Side wall for the welded centre frame of a tracked sludge robot; two each, 60 a year, in abrasive wet dirt. x runs rearward from midway between the motors, z up from the ground. The inner face is 29 mm from the middle plane; the track runs at 40.

- Motors, 91 mm diameter, pass through at x ±250, z 106. Fittings reach 84 mm inward along a line rising 20°, 34 above it (29 beyond 62 mm out) and, beyond 55 mm out, 70 below.
- Floor: top at z 38, rising 15° ahead of x -240. Nose plate, 8 mm, from x -310. Bulkhead, 8 mm, from x 376, top z 145.
- 24 mm bars at x ±126, z 127; 18 mm pilots at x ±126, z 85.
- 24 mm cylinder boss at (76, 104) and 16 mm hinge pin at (308, 163), 3.7 kN each.
- A 16 mm pin with circlips at (-99, 162) comes out sideways.
- M5 bonding screw at (284, 156).
- Hose nuts before the bulkhead need a spanner from the side.
- The lifted hose cup dips to z 150 there.

Nearly everything asked for is a hole or an edge in one plane, so this is a laser-cut plate. I use 5 mm stainless 316: the hinge pin's 3.7 kN on 16 × 5 mm is 46 MPa, and the outer face stays 6 mm from the track.

Each motor window is a 97 mm circle, 3 mm clear all round, joined to a tilted opening for the fittings, so a motor goes through with its hoses on. About 19 mm of wall remains below the rear window, and nearly 15 mm below the front one, where the floor rises. Tabs 40 mm long, three into the floor and one into the nose plate, place the wall for welding.

Behind x 316 the lower wall is cut away, and only a strap above z 135 runs on to the bulkhead; the spanner comes in under it. The strap's top slopes down to z 145 to clear the dipping cup. A 30 mm hole lets the rod's pin and circlips out. The hinge hole is reamed through both walls after welding, so that they line up.

The part in FreeCAD (millimetres):

```python
"""Frame wall, drawn flat: x as on the robot, y up from the ground, z through the plate's thickness."""

import math
import FreeCAD as App
import Part
from FreeCAD import Vector

CUT_PLAY = 0.4  # a tab or pilot in a laser-cut opening
SPROCKET_X = 250
BELT_R = 87
LUG_H = 19
AXLE_Z = BELT_R + LUG_H
POST_X, POST_Z = 126, 21  # the bars above and the pilots below, from midway between the motors' axes
MOTOR_D = 91
PORT_TILT = 20  # the ports look toward the robot's middle, and so far up
FRAME_T = 5
FLOOR_Z, WALL_TOP, WALL_R = 38, 184, 8
NOSE_X, NOSE_T, NOSE_Z = -310, 8, (50, 170)
BULKHEAD_X = 376
BULKHEAD_T = 8
BULKHEAD_TOP = 145
WALL_END, WALL_TAIL_X, STRAP_Z = 316, 330, 135  # only a strap of each wall runs on to the bulkhead: under it a spanner reaches the hose nuts from the side
SKID_X = -240
SKID_ANGLE = 15
SKID_R = 8
TAB_L, FLOOR_TABS, NOSE_TAB_Z = 40, (-180, 40, 190), 113
MOTOR_ROOM, WINDOW_R = 3, 6  # each motor passes through both walls, with its fittings and hoses on
PORT_WINDOW = ((0, 36), (63, 36), (87, 31), (87, -72), (55, -72), (0, -36))  # from the motor's axis: along the ports, and across them upward
ACCESS_D = 30
BAR_D = 24
BAR_PILOT_D = 18
BOSS_PILOT_D = 24
BOND_SCREW = 5
BOND_WALL = (284, 156)
HINGE = (308, 163)
BASE_PIN, ROD_PIN = (76, 104), (-99, 162)  # the stroke ends at the top of the lift's range
PIN_D = 16


def tan(degrees):
    return math.tan(math.radians(degrees))


POST_SPOTS = [(x, z) for x in (-POST_X, POST_X) for z in (POST_Z, -POST_Z)]


def corners(plate, *spots):
    return [e for e in plate.Edges if any(math.dist((e.CenterOfMass.x, e.CenterOfMass.y), spot) < 1e-3 for spot in spots)]


def make_plate(points):
    outline = [Vector(x, y, 0) for x, y in points]
    return Part.Face(Part.makePolygon(outline + outline[:1])).extrude(Vector(0, 0, FRAME_T))


def make_disc(diameter, x, y):
    return Part.makeCylinder(diameter / 2, FRAME_T, Vector(x, y, 0))


def make_frame_wall():
    skid_top = FLOOR_Z + (SKID_X - NOSE_X) * tan(SKID_ANGLE)
    tail, tops = BULKHEAD_X + BULKHEAD_T, [(WALL_TAIL_X, WALL_TOP), (SKID_X, WALL_TOP)]

    window = make_plate(PORT_WINDOW)
    window = window.makeFillet(WINDOW_R, corners(window, *PORT_WINDOW))
    window = window.fuse(make_disc(MOTOR_D + 2 * MOTOR_ROOM, 0, 0)).removeSplitter()
    front = window.rotated(Vector(0, 0, 0), Vector(0, 0, 1), PORT_TILT).translated(Vector(-SPROCKET_X, AXLE_Z, 0))
    windows = [front, front.rotated(Vector(0, 0, FRAME_T / 2), Vector(0, 1, 0), 180)]

    wall = make_plate([(NOSE_X, skid_top), (SKID_X, FLOOR_Z), (WALL_END, FLOOR_Z), (WALL_END, STRAP_Z), (tail, STRAP_Z), (tail, BULKHEAD_TOP), *tops, (NOSE_X, NOSE_Z[1])])
    wall = wall.makeFillet(SKID_R, corners(wall, (SKID_X, FLOOR_Z)))
    wall = wall.makeFillet(WALL_R, corners(wall, (WALL_END, STRAP_Z), *tops))

    tabs = [Part.makeBox(TAB_L, 2 * FRAME_T, FRAME_T, Vector(x - TAB_L / 2, FLOOR_Z - FRAME_T, 0)) for x in FLOOR_TABS]
    tabs.append(Part.makeBox(2 * NOSE_T, TAB_L, FRAME_T, Vector(NOSE_X - NOSE_T, NOSE_TAB_Z - TAB_L / 2, 0)))
    wall = wall.multiFuse(tabs).removeSplitter()

    holes = [make_disc((BAR_D if z > 0 else BAR_PILOT_D) + CUT_PLAY, x, AXLE_Z + z) for x, z in POST_SPOTS]
    holes.append(make_disc(BOSS_PILOT_D + CUT_PLAY, *BASE_PIN))
    holes.append(make_disc(ACCESS_D, *ROD_PIN))  # for the rod's pin and its circlips
    holes.append(make_disc(PIN_D, *HINGE))
    holes.append(make_disc(BOND_SCREW, *BOND_WALL))
    return wall.cut(windows + holes).removeSplitter()


result = make_frame_wall()
Part.show(result)
```
